Between a belt idler's outermost bearing and the fixed cheek of its fork there is a 5.2 mm gap, which this piece fills so that the bearing's inner ring rests against the cheek. The bearing is a 6001, 12 mm bore with an inner ring 17 across, and lies 4.5 mm deep in the idler's 24 mm end bore, which turns round the standing spacer. Idler and spacer go into the fork together before the 12 mm axle, whose tip has a 1 mm lead, is pushed through. One is needed per axis, 200 a year, for light end thrust.

The spacer has to wait in place for its axle, so the idler's end bore must hold it. A collar of 23.2 mm in that 24 mm bore can sag only 0.4 mm, and the axle's lead takes up the rest as it enters the 12.1 mm bore.

Toward the bearing, the collar gives way to a nose 15 mm across and 1.5 long. It touches the inner ring alone, so nothing rubs on the seal or the turning outer ring. The other face is flat and rests on the fork's cheek.

I turn it from free-cutting steel and grind it to 5.2 mm, because its length sets where the idler stands across the fork.

The model, in build123d:

```python
"""Axle spacer."""

import math
from build123d import *

LEAD = 0.3  # lead-in at the mouths of holes
EDGE = 0.5  # chamfer of outer edges


def chamfered(steps):
    """The points (diameter, z) of a turned profile, with its chamfers cut."""
    points = []
    for i, (d, z, c) in enumerate(steps):
        for other_d, other_z, _ in (steps[i - 1], steps[(i + 1) % len(steps)]) if c else ():
            share = c / math.hypot((other_d - d) / 2, other_z - z)
            points.append((d + (other_d - d) * share, z + (other_z - z) * share))
        if not c:
            points.append((d, z))
    return points


BELT_W = 32
TRACK_HALF = BELT_W / 2 + 1
RIM_T = 1.5
IDLER_BEARING = (12, 28, 8, 17)  # 6001
IDLER_HALF = TRACK_HALF + RIM_T
IDLER_LIP_D = 24
BEARING_GAP = 12
STACK_HALF = BEARING_GAP / 2 + IDLER_BEARING[2]
FORK_HALF = IDLER_HALF + 0.7
AXLE_HEAD_D = 15
SPACER_BORE, SPACER_COLLAR_D, NOSE_L = IDLER_BEARING[0] + 0.1, IDLER_LIP_D - 0.8, 1.5


def collar_and_nose(length):
    return [(SPACER_COLLAR_D, length - NOSE_L, EDGE), (AXLE_HEAD_D, length - NOSE_L, 0), (AXLE_HEAD_D, length, 0), (SPACER_BORE, length, LEAD)]


AXLE_SPACER_STEPS = [(SPACER_BORE, 0, 0), (SPACER_COLLAR_D, 0, 0), *collar_and_nose(FORK_HALF - STACK_HALF)]


def outline(corners, plane=Plane.XY):
    """A sketch on the plane, with each corner rounded by its radius."""
    with BuildSketch(plane) as sketch:
        Polygon(*[(u, v) for u, v, _ in corners], align=None)
        for radius in {r for _, _, r in corners if r}:
            fillet([sketch.vertices().sort_by_distance((u, v, 0))[0] for u, v, r in corners if r == radius], radius)
    return sketch.sketch


def half_section(steps):
    return outline([(d / 2, z, 0) for d, z in chamfered(steps)], Plane.XZ)


steps = AXLE_SPACER_STEPS

with BuildPart() as part:
    revolve(half_section(steps), Axis.Z)

result = part.part
```
